Four studs on a press's upper tool enter the platen. Bushes there centre the tool on two of them, and cross pins lift and hold all four.

Heights are from the tool plate's top face:

- Tool plate: a reamed 25 mm seat, 12 mm deep, with an 11 mm hole on through. Two 3 mm pins, 18 mm apart along the cross pin's direction, stand 6 mm up from its floor.
- Platen: a hardened bush from 16 to 36 mm, with a bore of 25 mm where it centres the tool and 26 mm elsewhere, then a 26 mm bore up to 86 mm.
- Cross pin: its axis is at 61 mm. Behind a 12 mm collar it has a neck, 9 mm in diameter and 9 mm long, then a taper from 12 to 14 mm.
- The taper must draw the tool up. If the pin is drawn while the tool hangs, the tool must drop onto the neck and trap the collar.
- Load: a 200 kg tool, all on one stud at worst.
- The tool may arrive 4 mm out of place.
- Eight a year, changed often.

The stud must centre, lift and trap. The body is 24.94 mm in diameter, 0.06 mm under the 25 mm bush, up to 34 mm. Above that it narrows to 22 mm, and to 16 mm at the tip, which leaves 4.5 mm all round for a tool out of place.

The top is milled to an 8 mm tongue, which fits the pin's 9 mm neck. Its 14 mm eye sits at 60.5 mm, half a millimetre below the pin's axis. The taper meets the eye's top edge where it is 13 mm thick and pulls the tool up. If the pin is drawn under a hanging tool, the eye sinks 2 mm onto the neck and the collar can't pass.

The thin tongue lets a misplaced tool stay 3 mm or more off along the cross pin. A square shoulder at the tongue's foot, 22 mm across, would then land on the bush: it would have room for only 1.5 mm, or 2.5 mm at the bush's countersunk mouth. So the shoulder's rim has a 3 mm bevel at 45 degrees, which brings it to 16 mm across and 4.5 mm of room, like the tip.

Beside the eye about 60 mm² remain: 1,960 N gives 33 MPa.

An M10 thread holds the stud from below, and two 3 mm holes clock the eye. It is turned from 42CrMo4, milled and reamed, then induction-hardened and ground for wear.

The model, in FreeCAD:

```python
"""Lock stud."""

import FreeCAD as App
import Part
from FreeCAD import Vector

BACK = Vector(0, 1, 0)
UP = Vector(0, 0, 1)
FACING = 2  # milled off a datum face after welding
DOWEL_L, DOWEL_FIT = {3: 12, 6: 20, 12: 40}, 0.02  # ISO 2338: reamed so much under where it is pressed, and over where it slips
SIDE_PAD = (400, 890, 20 - FACING)
LOCK_SEAT_Z = SIDE_PAD[2] - FACING
BUSH = (25, 35.03, 20)
STUD_TONGUE = (8, 44)
STUD_FOOT = [(22, 44), (16, 47)]  # left beside the tongue: its bevel leads a misplaced tool into the bush
STUD_EYE_D = 14
STUD_EYE_DROP = 0.5
LOCK_PIN_Z = 45
LOCK_STUD = [(24, -12), (24.94, -11.5), (24.94, 34), (22, 44), (22, 74), (16, 82)]
ROD_DOWEL = 9


def doweled(size, along, at):
    return [Part.makeCylinder((size + DOWEL_FIT) / 2, (DOWEL_L[size] + size) / 2, point, along) for point in at]


def both(size):
    """Each size to either side of the middle."""
    return [-size, size]


def block(size, at):
    """A block standing on a point."""
    return Part.makeBox(*size, at - Vector(size[0] / 2, size[1] / 2, 0))


def turned(outline):
    points = [Vector(0, 0, outline[0][1])]
    points += [Vector(d / 2, 0, z) for d, z in outline]
    points += [Vector(0, 0, outline[-1][1]), points[0]]
    profile = Part.Face(Part.makePolygon(points))
    return profile.revolve(Vector(0, 0, 0), UP, 360)


STUD_THREAD = Part.makeCylinder(10 / 2, 22, Vector(0, 0, LOCK_STUD[0][1]), UP)
STUD_DOWELS = doweled(3, UP, [Vector(0, y, LOCK_STUD[0][1]) for y in both(ROD_DOWEL)])
STUD_EYE = Part.makeCylinder(STUD_EYE_D / 2, STUD_TONGUE[0], Vector(0, -STUD_TONGUE[0] / 2, LOCK_SEAT_Z + LOCK_PIN_Z - STUD_EYE_DROP), BACK)
STUD_FLATS = [
    block((BUSH[0], BUSH[0], LOCK_STUD[-1][1] - STUD_TONGUE[1]), Vector(0, y, STUD_TONGUE[1]))
    for y in both((STUD_TONGUE[0] + BUSH[0]) / 2)
]

stud = turned(LOCK_STUD).cut(STUD_FLATS)
stud = stud.fuse(turned(STUD_FOOT)).removeSplitter()
stud = stud.cut([STUD_THREAD, *STUD_DOWELS, STUD_EYE]).removeSplitter()

result = stud
Part.show(result)
```
